Behind the battery of a delivery robot, one removable piece must hold the battery in and carry the block with the charging contacts. From the drive axle rearward, the battery ends at 270 mm, its handle reaches 300 and the tray's two mounting tabs face rearward at 315. From the floor up, the battery spans 61 to 161 mm, with handle and plugs above 125. The tabs span 92 to 121 mm either side of the centre line, with M5 nuts at 110, 89 and 107 mm high. The block, 160 x 56 mm, seats at 318, centred 115 mm high; its M4 screws are at 70 sideways and 16 up and down, and live studs stick out of its back at 40 and 13. A foam pad, 150 x 16 x 5 mm and centred 78 mm high, is to be squeezed by 1.5 mm on the battery. The battery weighs 6.2 kg and may jolt with 1 g; the dock presses with 40 N. Yearly need: 300.

Two jobs lie 44.5 mm apart: the block's seat at 318 mm and the pad's back at 273.5. One folded sheet joins them. It is laser-cut from 3 mm aluminium, bent twice to a hook, and anodised.

The hook's floor runs under the handle and plugs, and its lip rises only to 87 mm, well below them. The jolt of 61 N acts 13 mm above that floor: 0.8 N m on a section of 168 x 3 mm is 3 MPa.

The upright is 168 mm wide behind the block. Ears widen it to 242 mm at the height of the tabs, where four M5 screws hold it, so once the skirt is off, the fitter removes one piece to free the battery.

A window of 104 x 44 mm keeps the metal away from the live studs and leaves room for their nuts. Four holes of 5.4 mm take pressed-in M4 nuts for the block, which can then be screwed on from outside.

CAD program (FreeCAD, mm):

```python
"""Battery hatch."""

import FreeCAD as App
import Part
from FreeCAD import Vector
from math import tan


def both(v):
    return (-v, v)


def grid(xs, ys):
    return [(x, y) for x in xs for y in ys]


def moved(points, dx, dy):
    return [(x + dx, y + dy) for x, y in points]


PLATE_T = 3
ALLOY_BEND = 4
CLEAR = {3: 3.4, 4: 4.5, 5: 5.5, 6: 6.6, 8: 9}  # clearance holes
CLINCH = {3: (4.2, 6.3, 1.5), 4: (5.4, 7.9, 2), 5: (6.4, 8.7, 2), 6: (8.7, 11, 4)}  # self-clinching nuts: hole, body, height
LID_TOP = 190
LID_T = 2
LID_Z = LID_TOP - LID_T
LOWER_TUBE = 25
BEAM_Z = LID_Z - LOWER_TUBE  # the beams' underside and the rails' top
BATTERY_L = 240
BATTERY_H = 100
BATTERY_FRONT = 30
BATTERY_PLAY = 2
BATTERY_Z, BATTERY_REAR = BEAM_Z - BATTERY_PLAY - BATTERY_H, BATTERY_FRONT + BATTERY_L
PAD, PAD_T, PAD_Z, PAD_SQUEEZE = (150, 16), 5, BATTERY_Z + 17, 1.5
PAD_Y = BATTERY_REAR + PAD_T - PAD_SQUEEZE
TAB_X, TAB_Z, TAB_H = 121, 98, 36
HATCH_SCREWS = grid(both(110), (TAB_Z - 9, TAB_Z + 9))
BLOCK_W = 160
BLOCK_H = 56
BLOCK_Z = 115
BLOCK_Y = 318
BLOCK_HOLES = grid(both(70), both(16))
STRIP_PITCH = 26
STUD_X = 40


def folded(points, t, radius):
    """Section of a folded sheet in the YZ plane: one face runs through the points with this radius, and the metal lies to its left, as do the bends."""
    p = [Vector(0, y, z) for y, z in points]
    sides, starts, ends = [], [], []
    for depth in (0, t):
        at = p[0]
        left = Vector(1, 0, 0).cross((p[1] - p[0]).normalize())
        last = at + left * depth
        starts.append(last)
        side = []
        for corner, ahead in zip(p[1:], p[2:]):
            before, after = (corner - at).normalize(), (ahead - corner).normalize()
            reach = radius * tan(before.getAngle(after) / 2)
            flat, at = corner - before * reach, corner + after * reach
            centre = flat + left * radius
            bend = flat + left * depth
            middle = centre + (corner - centre).normalize() * (radius - depth)
            side.append(Part.LineSegment(last, bend).toShape())
            left = Vector(1, 0, 0).cross(after)
            last = at + left * depth
            side.append(Part.Arc(bend, middle, last).toShape())
        end = p[-1] + left * depth
        side.append(Part.LineSegment(last, end).toShape())
        ends.append(end)
        sides.append(side)
    outer, inner = sides
    tip = Part.LineSegment(ends[0], ends[1]).toShape()
    root = Part.LineSegment(starts[1], starts[0]).toShape()
    return Part.Face(Part.Wire(outer + [tip] + inner[::-1] + [root]))


def rounded_plate(width, height, radius, z=0):
    """Upright plate with rounded corners, its rear face at y = 0 and its middle at height z."""
    plate = Part.makeBox(width, PLATE_T, height, Vector(-width / 2, -PLATE_T, z - height / 2))
    return plate.makeFillet(radius, [e for e in plate.Edges if e.BoundBox.YLength > PLATE_T / 2])


def holes(*groups):
    """Round holes through the upright plate: each group is a diameter and its places."""
    return [
        Part.makeCylinder(d / 2, PLATE_T, Vector(x, 0, z), Vector(0, -1, 0))
        for d, places in groups
        for x, z in places
    ]


def make_battery_hatch():
    """Carries the charge block, and its lip presses the battery home; the origin is the middle of the block's seat."""
    lip, low = PAD_Y - BLOCK_Y, BATTERY_Z + 1 - BLOCK_Z
    hook = [(lip, PAD_Z + PAD[1] / 2 + 1 - BLOCK_Z), (lip, low), (0, low), (0, BLOCK_H / 2 + 4)]
    half = BLOCK_W / 2 + 4
    section = folded(hook, PLATE_T, ALLOY_BEND + PLATE_T)
    hatch = section.translated(Vector(-half, 0, 0)).extrude(Vector(2 * half, 0, 0))
    ears = rounded_plate(2 * TAB_X, TAB_H, 5, TAB_Z - BLOCK_Z)
    hatch = hatch.fuse(ears).removeSplitter()
    window = rounded_plate(2 * STUD_X + 24, STRIP_PITCH + 18, 6)
    drilled = holes((CLINCH[4][0], BLOCK_HOLES), (CLEAR[5], moved(HATCH_SCREWS, 0, -BLOCK_Z)))
    return hatch.cut([window] + drilled).removeSplitter()


result = make_battery_hatch()
Part.show(result)
```
